- A nut that locks an extending spreader arm on a tripod at whatever length the user sets.
- It sits in a channel under the nylon sliding arm, 28.8 mm wide and 8.5 mm deep. At one end of the travel the channel ends 9 mm from the bolt's axis.
- The channel's ceiling has grooves across the arm: 2 mm pitch, 0.9 mm deep, 90° flanks, 28 mm wide. A 6.6 mm slot runs down the middle.
- An M6 x 1 stud from a hand knob above draws the nut up; it must not turn with the stud.
- Slackened, it sinks 2.5 mm onto a 0.7 mm clip, and all of this must stay inside the channel.
- Hold: 400 N along the arm.
- Rain and mud. 6,000 a year.

The arm's serration should do the holding, so the nut is a plate with matching teeth. Eight teeth at 2 mm pitch engage 20.4 mm of nylon each, and 400 N shears the arm's ridges with only 1.3 MPa. The teeth are 0.8 mm high in 0.9 mm grooves, so their tips stay clear of the bottom, and one turn of the stud clears them.

The teeth are 27 mm long, 0.5 mm shorter at each end than the grooves. The plate can shift 0.4 mm to either side in the channel, so the ends of 28 mm teeth would catch on the plain nylon beside the grooves, and the teeth wouldn't seat.

The plate is 17 x 28 mm. It can't turn in a 28.8 mm channel, and it stops 0.5 mm short of the channel's end. At 5 mm thick it leaves room for the 2.5 mm drop and the clip. The strip under the slot is plain, as teeth there would meet nothing.

Sintered stainless steel suits it: the press forms the teeth and the outline in one stroke, and only the M6 thread is cut afterwards. Tumbling takes off the burrs.

The part in CadQuery (millimetres):

```python
"""Nut plate. Tapped M6. Its teeth lock the sliding arm, whose channel keeps it from turning."""

import cadquery as cq

M6_HOLE = 6.6
NUT_L = 16
NUT_W = 28
TEETH_W = 27  # the arm's grooves are 28, and the plate can shift 0.4 to either side
NUT_T = 5
TOOTH_PITCH, TOOTH_H = 2, 0.9  # serration of 90 degrees
ON_BASE = (True, True, False)


def serration(length, height):
    """A row of ridges across the arm, centred on x = 0 and standing on z = 0."""
    profile = (
        cq.Sketch()
        .rarray(TOOTH_PITCH, 1, length // TOOTH_PITCH, 1)
        .trapezoid(TOOTH_PITCH - 0.1, height, 45)
    )
    return (
        cq.Workplane("XZ", origin=(0, 0, height / 2))
        .placeSketch(profile)
        .extrude(TEETH_W / 2, both=True)
    )


hole = 6

nut = (
    cq.Workplane("XY", origin=(0, 0, -NUT_T))
    .box(NUT_L + 1, NUT_W, NUT_T, centered=ON_BASE)
    .edges("|Z")
    .fillet(0.5)
    .union(serration(NUT_L, TOOTH_H - 0.1))
    .cut(cq.Workplane("XY").box(NUT_L, M6_HOLE, TOOTH_H, centered=ON_BASE))  # plain under the arm's slot
    .faces("<Z")
    .workplane(origin=(0, 0, 0))
    .hole(hole)
)

result = nut
```
